- This pin locks a robot joint's rotor when the power fails.
- Guide: a 7 mm hole in an aluminium part, 9.5 mm deep at full diameter, with a 2 mm vent through its floor. Datum: the hole's mouth.
- Released, the pin's top stands 3.5 mm above the mouth; locked, 5.5 mm. The last 1.5 mm lies between the arms of a rotating star.
- Spring below: 4.8 mm outside. It stands on a floor 10 mm below the mouth, needs 8.3 mm of length when released, and pushes with 1.85 N there and 1.3 N when locked.
- Release: a 2 mm rod presses on the top, 1 mm off centre. Its plunger weighs 1.4 g and moves with the pin.
- The pin must rise 1.5 mm within 3.7 ms.
- Side load from the star: 64 N.
- Needed: 900 a year.

Guide and spring compete for the same short hole, so the spring goes inside the pin. A 5.2 mm bore, 7.5 mm deep, takes it and leaves 0.8 mm under the released pin. The pin is 12.7 mm long, and 7.2 mm of it stays in the guide when locked.

The bore also saves weight. At about 2.5 g, with the plunger's 1.4 g, a mean 1.55 N gives some 395 m/s². In 3.7 ms the pin rises 2.7 mm.

Locked, the 64 N acts about 4.75 mm above the guide. On the hollow section, 6.96 mm outside and 5.2 mm inside, that is 13 MPa, so wear decides the material. I turn and drill the pin from O1 tool steel, then harden it and grind the outside to leave 0.04 mm of play. The top is flat and solid for the off-centre rod, with a 0.2 mm chamfer to lead it between the arms.

The model, in CadQuery:

```python
"""Large brake pin. It is drawn from its open lower end, z = 0, up to its top; released, that end lies 9.2 mm below the guide's mouth."""

import cadquery as cq

PIN_D = 7
PIN_PLAY = 0.04
PIN_BORE = 5.2
PIN_BORE_DEEP = 7.5
PIN_LEN = 12.7


def brake_pin(pin_len):
    """Its spring lies in its bore."""
    r = (PIN_D - PIN_PLAY) / 2
    return (
        cq.Workplane("XY")
        .circle(r)
        .extrude(pin_len)
        .faces("<Z").edges().chamfer(0.3)
        .faces(">Z").edges().chamfer(0.2)
        .faces("<Z").workplane(origin=(0, 0, 0))
        .hole(PIN_BORE, PIN_BORE_DEEP)
    )


result = brake_pin(PIN_LEN)
```
